This piece joins a drone's motor to the end of its arm. Datum: where the motor's upright axis crosses the arm's centre line, x outward. The arm is a 16 × 14 mm carbon tube that ends at x = −42.5. A separate cap grips it from below, with pilot holes for 2.2 mm thread-forming screws at x = −64 and −37.5, y = ±11.3; its face lies 0.5 mm below the centre line. The motor stands on a 1.5 mm metal plate whose underside is 5 mm above the centre line, with screw holes at (−37.5, ±11.3) and (28, ±11.5). A speed controller, 57 × 27 × 8 mm and 24 g, hangs below on a 36 × 22 mm foam pad centred at x = 7. Its three leads come out of the tube. The motor lifts with 16 N. There is no budget for tools at 180 a year.

Without a tool budget I sinter it in PA12, which also suits the shape: a half sleeve that runs into an open, boat-shaped tray.

The sleeve seats the tube over 29 mm and stops 0.5 mm above the centre line, so there is a 1 mm gap to the cap and the four screws can pinch. The rear two go straight through sleeve and cap. The front two also hold the metal plate, which saves a pair of screws.

The tray reaches from 4 mm below the centre line to the plate, 9 mm in all. It has a 1.6 mm floor and walls about 2.5 mm thick at the widest point. The plate closes it and carries the motor, so the tray can stay light. Its flat underside takes the controller's pad. A 17 × 14 mm opening just beyond the tube lets the leads drop. At the tip two solid pads have 1.7 mm pilot holes for the last two screws.

The part in build123d (millimetres):

```python
"""Motor mount."""

from build123d import *

CLEAR = {2: 2.2, 2.2: 2.4, 2.5: 2.7, 3: 3.2, 4: 4.2}
PILOT = {2.2: 1.7, 2.9: 2.3}  # thread-forming screws
MOTOR_R = 347.5
TUBE_END = 305
SLEEVE_X0, SLEEVE_X1, SLEEVE_W, SLEEVE_H, SLEEVE_SPLIT = -71.5, -33.5, 21, 11, 1
EAR_X = (-64, -37.5)
EAR_Y = 11.3
EAR_D = 6.6
EAR_H = 5
BOAT_HALF = [(-41, 10), (-37.5, 14.6), (-26, 14.6), (-13, 22.5), (9, 22.5), (31, 17), (38.5, 8)]
BOAT_Z0 = -4
TIP_SCREW = (28, 11.5)
CUT = Mode.SUBTRACT


def both(half):
    """An outline from its half on the +y side."""
    return [(x, -y) for x, y in half] + half[::-1]


def outline(points, radius=0, plane=Plane.XY):
    with BuildSketch(plane) as sketch:
        area = sum(a[0] * b[1] - b[0] * a[1] for a, b in zip(points, [*points[1:], points[0]]))
        Polygon(*(points if area > 0 else points[::-1]), align=None)
        if radius:
            fillet(sketch.vertices(), radius)
    return sketch.sketch


def boss(d, start, end, mode=Mode.ADD):
    way = Vector(end) - Vector(start)
    extrude(Face(Wire.make_circle(d / 2, Plane(start, z_dir=way))), way.length, dir=way.normalized(), mode=mode)


def drill(d, start, end):
    boss(d, start, end, CUT)


def block(x, y, z, mode=Mode.ADD, radius=0):
    extrude(outline([(x[0], y[0]), (x[1], y[0]), (x[1], y[1]), (x[0], y[1])], radius, Plane.XY.offset(min(z))), abs(z[1] - z[0]), mode=mode)


def spun(profile, axis=Axis.Z, mode=Mode.ADD):
    """Revolves (radius, height) points about Z, or (x, radius) points about X."""
    revolve(outline(profile, plane=Plane.XZ), axis, mode=mode)


EAR_XY = [(x, y) for x in EAR_X for y in (-EAR_Y, EAR_Y)]
TIP_XY = [(TIP_SCREW[0], y) for y in (-TIP_SCREW[1], TIP_SCREW[1])]


def sleeve_section(x, width, height):
    return outline([(-width / 2, SLEEVE_SPLIT / 2), (width / 2, SLEEVE_SPLIT / 2), (width / 2, height - 5), (width / 2 - 5, height), (5 - width / 2, height), (-width / 2, height - 5)], plane=Plane.YZ.offset(x))


def half_sleeve(ear_height):
    """Half of the split grip on the tube, with its four ears."""
    rows = [(SLEEVE_X0, SLEEVE_W - 2, SLEEVE_H - 1.6), (SLEEVE_X0 + 5, SLEEVE_W, SLEEVE_H), (EAR_X[1] - 6, SLEEVE_W, SLEEVE_H), (EAR_X[1] - 3, 16, SLEEVE_H), (SLEEVE_X1, 15, SLEEVE_H - 2)]
    with BuildPart() as sleeve:
        loft([sleeve_section(*row) for row in rows], ruled=True)
        with BuildSketch(Plane.XY.offset(SLEEVE_SPLIT / 2)):
            with Locations(*[(x, 0) for x in EAR_X]):
                SlotCenterToCenter(2 * EAR_Y, EAR_D, rotation=90)
        extrude(amount=ear_height - SLEEVE_SPLIT / 2)
    return sleeve.part


def tube_seat():
    end = TUBE_END - MOTOR_R
    spun([(SLEEVE_X0, 0), (SLEEVE_X0, 8.3), (SLEEVE_X0 + 0.3, 8), (end, 8), (end, 6.2), (SLEEVE_X1 + 10, 6.2), (SLEEVE_X1 + 10, 0)], Axis.X, CUT)


with BuildPart() as mount:
    extrude(outline(both(BOAT_HALF), plane=Plane.XY.offset(BOAT_Z0)), EAR_H - BOAT_Z0)
    block((SLEEVE_X0, SLEEVE_X1 + 0.3), (-20, 20), (BOAT_Z0, SLEEVE_SPLIT / 2), CUT)
    add(half_sleeve(EAR_H))
    extrude(outline(both([(-31, 8), (-24, 12), (-12, 20), (8, 20), (23, 16), (23, 7), (35.5, 6)]), 2, Plane.XY.offset(BOAT_Z0 + 1.6)), EAR_H - BOAT_Z0, mode=CUT)
    block((-31, -14), (-7, 7), (BOAT_Z0, 0), CUT, 2)  # the leads drop to the speed controller
    tube_seat()
    with Locations(*EAR_XY):
        Hole(CLEAR[2.2] / 2)
    for x, y in EAR_XY:
        drill(5, (x, y, EAR_H), (x, y, SLEEVE_H))
    with Locations(*TIP_XY):
        Hole(PILOT[2.2] / 2)

result = mount.part
```
